To find its zero, a robot's last axis has a sprung gauge pin that looks at a notch in the rim of the tool flange. The part holds the pin's cartridge over that rim. Measured from the wrist's centre, the housing has a flat seat 82.5 mm above the flange's axis, in a slot 20.2 mm wide that ends 172 mm out, with M5 threads at 150 and 164 mm. The cartridge stands at 203 mm. It has an M10 × 1 shank 9 mm long, and its resting pin ends 12.6 mm below its shoulder. The flange turns beneath with a radius of 80 mm, and a wider tool turns from 215 mm outwards. Only a probe, screwed on by hand, loads it. 800 a year, wet surroundings.

Thickness sets the gap between pin and flange. With a 12 mm plate the resting tip stands 82.5 + 12 − 12.6 = 81.9 mm above the axis, which is 1.9 mm clear of the rim. A 10 mm plate would let it rub. The cartridge's whole shank also stays inside the plate.

The holder is a plain bar of S235, cut from plate, 71 mm long and 20 mm wide, and ends 2 mm short of the tool. It fits the slot with 0.2 mm of play, so the slot keeps it straight and the two screws only clamp. It overhangs the housing by 31 mm to the cartridge, which such a thick bar bears easily under a hand's force. Two 5.5 mm holes and one thread are all that is drilled.

The part in CadQuery (millimetres):

```python
"""Gauge holder. X counts from the wrist's centre; z = 0 is the housing's seat, 82.5 above the flange's axis."""

import cadquery as cq

CLEARANCE = {5: 5.5}  # ISO 273, medium

HOLDER_T = 12
HOLDER_X = (142, 213)
HOLDER_WIDE = 20
A6_GAUGE_X = 203
HOLDER_BOLTS = ((150, 0), (164, 0))  # M5
A6_ZERO = 10  # The thread of a gauge cartridge, through its holder.

blank = (
    cq.Workplane("XY")
    .center(sum(HOLDER_X) / 2, 0)
    .rect(HOLDER_X[1] - HOLDER_X[0], HOLDER_WIDE)
    .extrude(HOLDER_T)
    .edges("|Z")
    .fillet(5)
)

result = (
    blank
    .faces(">Z")
    .workplane(origin=(0, 0, HOLDER_T))
    .pushPoints(HOLDER_BOLTS)
    .hole(CLEARANCE[5])
    .faces(">Z")
    .workplane(origin=(0, 0, HOLDER_T))
    .pushPoints([(A6_GAUGE_X, 0)])
    .hole(A6_ZERO)
)
```
